- Purpose: hold a motor under a drone's arm, and close the channel for its two 0.8 mm leads.
- Datum: the arm's hinge axis, x outward, z up.
- Motor: can 7 x 20 mm, upright at x = 48, shaft down, lower face at z = -12. Stall torque 3.3 N·mm. It runs warm and needs air.
- Upward thrust goes into the arm's three fins, which reach down inside the sleeve to z = 8 and steady it with 0.1 mm play. Downward, the motor must not drop out, even after the plastic has crept.
- Arm: underside on a sphere of radius 46.9 centred at x = 35.05, z = -31.57. Inside its 1 mm skin, the neck is 5.2 mm wide and the round pod over the motor 12.2 mm (at z = 10; they narrow upward by 1° a side). Channel walls 3.8 mm apart, from the hinge to x = 31. A 3.1 mm boss at x = 34.5 ends at z = 13.8 and takes a 1.4 mm screw from below.
- A bridge of the guard passes underneath at x = 20.9 and holds this end up.
- Below the motor's face, a 3.8 mm propeller hub turns.
- 400,000 a year.

A closed tube tight on the can would stop its cooling air, so the sleeve stands clear of it and only three ribs touch. The air's path is narrowest at the lower end. An outside radius of 4.5 mm there would leave 4.5 - 0.9 = 3.6 mm inside, round a can of 3.5 mm, and that gap of 0.1 mm, or 0.5 mm toward the hinge, would all but shut it. The radius is therefore 5 mm, which leaves 5 - 0.9 - 3.5 = 0.6 mm, and 1 mm toward the hinge. From there the sleeve widens toward 6 mm at z = 17; with 6.1 mm it would come within 0.05 mm of the arm's skin, and 6 mm leaves 0.14 mm.

The arm's fins must follow this wall, whose inside radius at z = 8 is 4.74 mm. The arm's designer is asked to set their outer edges 4.64 mm from the motor's axis there, and 0.04 mm further out for each millimetre up, which keeps the 0.1 mm play.

The ribs are bored to 6.9 mm for the 7 mm can. Stall torque asks just 3.3 / 3.5 = 0.9 N from them.

That grip fades as warm ABS creeps. The ribs therefore run on below the sleeve as claws, with 0.9 mm hooks under the motor's face. The hooks leave a 5 mm opening for the propeller's hub. The motor goes in from above, past a short lead-in.

Toward the hinge the part is a strip 3.6 mm wide and 0.9 mm thick between the channel's walls, with a thin rib that keeps the two leads apart. One screw at the neck and the guard's bridge hold it up, and the arm's fins steady the sleeve from inside.

The sleeve widens upward and draws out toward the hinge, where the leads leave. This also lets the core release, so the mould needs no slides.

The part in CadQuery (millimetres):

```python
"""Arm cover."""

import math
import cadquery as cq

BALL_R, BALL_Z = 50, 43
HINGE_R, HINGE_Z = 25, 83
FOLD = 80
ROTOR_X = 48  # from the hinge
WALL, RIB_T, DRAFT, RIB_DRAFT, PLAY = 0.9, 1.2, 1, 0.6, 0.1
SHORT_SCREW, LONG_SCREW = 4, 5
PILOT_D = 1.1
CLEAR_D = 1.6
TIP_ROOM = 0.5
LEAD_IN = 0.3
KNUCKLE_R = 2.5
ARM_DEPTH = 3.1
SKIN_T = 1  # of the arm
OUTLINE_Z = 10  # the height at which the outline has these sizes
ROOT_HALF, FLARE_X, FLARE_R = 8.2, 6.3, 14
SHOULDER_OUT, SHOULDER_IN = (15.6, 15.1), (23.6, 11.1)
NECK_HALF, NECK_FROM, NECK_TO, NECK_ROOT_R, NECK_POD_R = 3.6, 23.4, 37, 6.5, 20
POD_R = 7.1
NECK_SCREW_X, ARM_BOSS_D, ARM_GRIP = 34.5, 3.1, 1.8
CHANNEL_HALF = 1.9
CHANNEL_TO = 31.3
COVER_FROM = 6.5
SLEEVE_TOP, SLEEVE_TOP_R, SLEEVE_TOP_TAIL_R = 17, 6, 3.2
SLEEVE_END, SLEEVE_END_R, SLEEVE_END_TAIL_R, SLEEVE_TAIL_ANGLE = -8, 5, 4.7, 26  # the end leaves 0.6 mm round the motor for its air
SEAT_D, SEAT_L, GUIDE_TOP = 6.9, 6, 3  # over three ribs that bite on a 7 mm coreless motor and let air pass it
CLAW_D, CLAW_BORE = 8.7, 5  # the ribs run on as claws under the motor's face
MOTOR_D = 7
MOTOR_FACE_Z = -12
PROP_Z = -15.7


def polar(radius, angle):
    return radius * math.cos(math.radians(angle)), radius * math.sin(math.radians(angle))


def tan(angle):
    return math.tan(math.radians(angle))


FOLD_COS, FOLD_SIN = polar(1, FOLD)
PETAL_CENTRE = cq.Vector(
    -HINGE_R * FOLD_COS - (BALL_Z - HINGE_Z) * FOLD_SIN,
    0,
    -HINGE_R * FOLD_SIN + (BALL_Z - HINGE_Z) * FOLD_COS,
)  # the centre of the open arm's spheres
SKIN_R, RIM_R = BALL_R - SKIN_T, BALL_R - ARM_DEPTH
COVER_R = RIM_R + WALL


def petal_z(radius, x, y=0):
    """Height of the open arm's sphere of that radius."""
    return PETAL_CENTRE.z + math.sqrt(radius**2 - (x - PETAL_CENTRE.x) ** 2 - y**2)


def arm_screw_seat(x, y):
    return petal_z(BALL_R, x - PILOT_D / 2, y) - WALL - TIP_ROOM - LONG_SCREW


def ball(radius, centre):
    return cq.Workplane(cq.Plane(centre, xDir=(0, 0, -1), normal=(0, 1, 0))).sphere(radius)


def peg(d, z0, z1, at=(0, 0), draft=RIB_DRAFT):
    """A round boss or core pin of diameter d at z0, which narrows toward z1."""
    height = abs(z1 - z0)
    foot, way = cq.Vector(*at, z0), cq.Vector(0, 0, z1 - z0)
    if draft:
        solid = cq.Solid.makeCone(d / 2, d / 2 - height * tan(draft), height, foot, way)
    else:
        solid = cq.Solid.makeCylinder(d / 2, height, foot, way)
    return cq.Workplane(obj=solid)


def rib(length, width, z0, z1, at=(0, 0), draft=RIB_DRAFT):
    """A block of that length and width at z0, which narrows toward z1."""
    less = 2 * abs(z1 - z0) * tan(draft)
    return (
        cq.Workplane("XY", origin=(*at, z0))
        .rect(length, width)
        .workplane(offset=z1 - z0)
        .rect(length - less, width - less)
        .loft(ruled=True)
    )


def slab(x0, x1, y0, y1, z0=-BALL_R, z1=BALL_R):
    return cq.Workplane("XY", origin=(x0, y0, z0)).box(x1 - x0, y1 - y0, z1 - z0, centered=False)


def around(shape):
    """Three of the shape, evenly round the motor's axis."""
    axis = (ROTOR_X, 0, 0), (ROTOR_X, 0, 1)
    return shape.union(shape.rotate(*axis, 120)).union(shape.rotate(*axis, 240))


def arm_outline():
    to_x, to_y = ROTOR_X - NECK_TO, -NECK_HALF
    opening = math.degrees(math.asin(POD_R / math.hypot(to_x, to_y)) + math.atan2(to_y, to_x))
    dx, dy = polar(POD_R, 90 + opening)
    tangent = (ROTOR_X + dx, dy)
    root = -KNUCKLE_R - WALL / 2
    upper = [(root, ROOT_HALF), (FLARE_X, ROOT_HALF), SHOULDER_OUT, SHOULDER_IN, (NECK_FROM, NECK_HALF), (NECK_TO, NECK_HALF), tangent]
    lower = [(x, -y) for x, y in upper]
    outline = (
        cq.Workplane("XY")
        .polyline(lower)
        .threePointArc((ROTOR_X + POD_R, 0), tangent)
        .polyline(upper[-2::-1], includeCurrent=True)
        .close()
        .val()
    )
    for x, radius in ((FLARE_X, FLARE_R), (NECK_FROM, NECK_ROOT_R), (NECK_TO, NECK_POD_R)):
        outline = outline.fillet2D(radius, [v for v in outline.Vertices() if abs(v.X - x) < 0.01])
    return outline


def arm_prism(inset=0.0):
    """The arm's outline, drawn in by inset, as an upright body with draft."""
    low, high = -2 * KNUCKLE_R, 2 * OUTLINE_Z
    foot = arm_outline().offset2D((OUTLINE_Z - low) * tan(DRAFT) - inset, "intersection")[0]
    return (
        cq.Workplane("XY", origin=(0, 0, low))
        .add(foot.moved(cq.Location((0, 0, low))))
        .toPending()
        .extrude(high - low, taper=DRAFT)
    )


def sleeve_body(inset=0.0):
    """The motor pod: round below, and drawn out toward the hinge above, where the leads leave."""
    sections = []
    for z, radius, tail in ((SLEEVE_END, SLEEVE_END_R, SLEEVE_END_TAIL_R), (SLEEVE_TOP, SLEEVE_TOP_R, SLEEVE_TOP_TAIL_R)):
        back = (radius - tail) / math.sin(math.radians(SLEEVE_TAIL_ANGLE))
        (ax, ay), (bx, by) = polar(radius - inset, 90 + SLEEVE_TAIL_ANGLE), polar(tail - inset, 90 + SLEEVE_TAIL_ANGLE)
        sections.append(
            cq.Workplane("XY", origin=(ROTOR_X, 0, z))
            .moveTo(ax, -ay)
            .threePointArc((radius - inset, 0), (ax, ay))
            .lineTo(bx - back, by)
            .threePointArc((inset - tail - back, 0), (bx - back, -by))
            .close()
            .val()
        )
    return cq.Workplane(obj=cq.Solid.makeLoft(sections, True))


def make_arm_cover():
    """Closes the arm's wire channel and carries the motor's sleeve. The motor goes in from above, and lies between its claws and the arm's fins."""
    inside, mid, rim = ball(COVER_R, PETAL_CENTRE), ball(COVER_R - WALL / 2, PETAL_CENTRE), ball(RIM_R, PETAL_CENTRE)
    seat_top, motor, screw = SLEEVE_END + SEAT_L, (ROTOR_X, 0), (NECK_SCREW_X, 0)
    seat = arm_screw_seat(*screw)

    beside = slab(-BALL_R, CHANNEL_TO + 2 * PLAY, CHANNEL_HALF - PLAY, BALL_R)
    cover = arm_prism(SKIN_T + PLAY).cut(beside).cut(beside.mirror("XZ")).intersect(inside).cut(rim)
    cover = cover.union(slab(COVER_FROM, CHANNEL_TO, -WALL / 2, WALL / 2, 0).intersect(ball(SKIN_R, PETAL_CENTRE)).cut(mid))
    cover = cover.cut(slab(-BALL_R, COVER_FROM, -BALL_R, BALL_R))

    rib_at = (ROTOR_X + MOTOR_D / 2 + RIB_T, 0)
    ribs = around(rib(MOTOR_D, RIB_T + 2 * PLAY, SLEEVE_END, GUIDE_TOP, rib_at))
    cover = cover.union(sleeve_body().intersect(mid)).cut(sleeve_body(WALL).cut(ribs))

    claws = around(rib(MOTOR_D, RIB_T + 2 * PLAY, SLEEVE_END, MOTOR_FACE_Z - WALL, rib_at))
    cover = cover.union(peg(CLAW_D, SLEEVE_END, MOTOR_FACE_Z - WALL, motor).intersect(claws))
    cover = cover.cut(peg(CLAW_BORE, SLEEVE_END, PROP_Z, motor, 0)).cut(peg(SEAT_D, MOTOR_FACE_Z, seat_top, motor, 0))
    lead_in = cq.Solid.makeCone(SEAT_D / 2, SEAT_D / 2 + LEAD_IN, GUIDE_TOP - seat_top, cq.Vector(*motor, seat_top))
    cover = cover.cut(cq.Workplane(obj=lead_in))

    cover = cover.union(peg(ARM_BOSS_D + 2 * WALL + 2 * PLAY, seat + 2 * SHORT_SCREW, seat, screw).intersect(mid))
    cover = cover.cut(peg(ARM_BOSS_D + 2 * PLAY, seat + ARM_GRIP + 2 * SHORT_SCREW, seat + ARM_GRIP, screw))
    return cover.cut(peg(CLEAR_D, seat, seat + LONG_SCREW, screw, 0))


result = make_arm_cover()
```
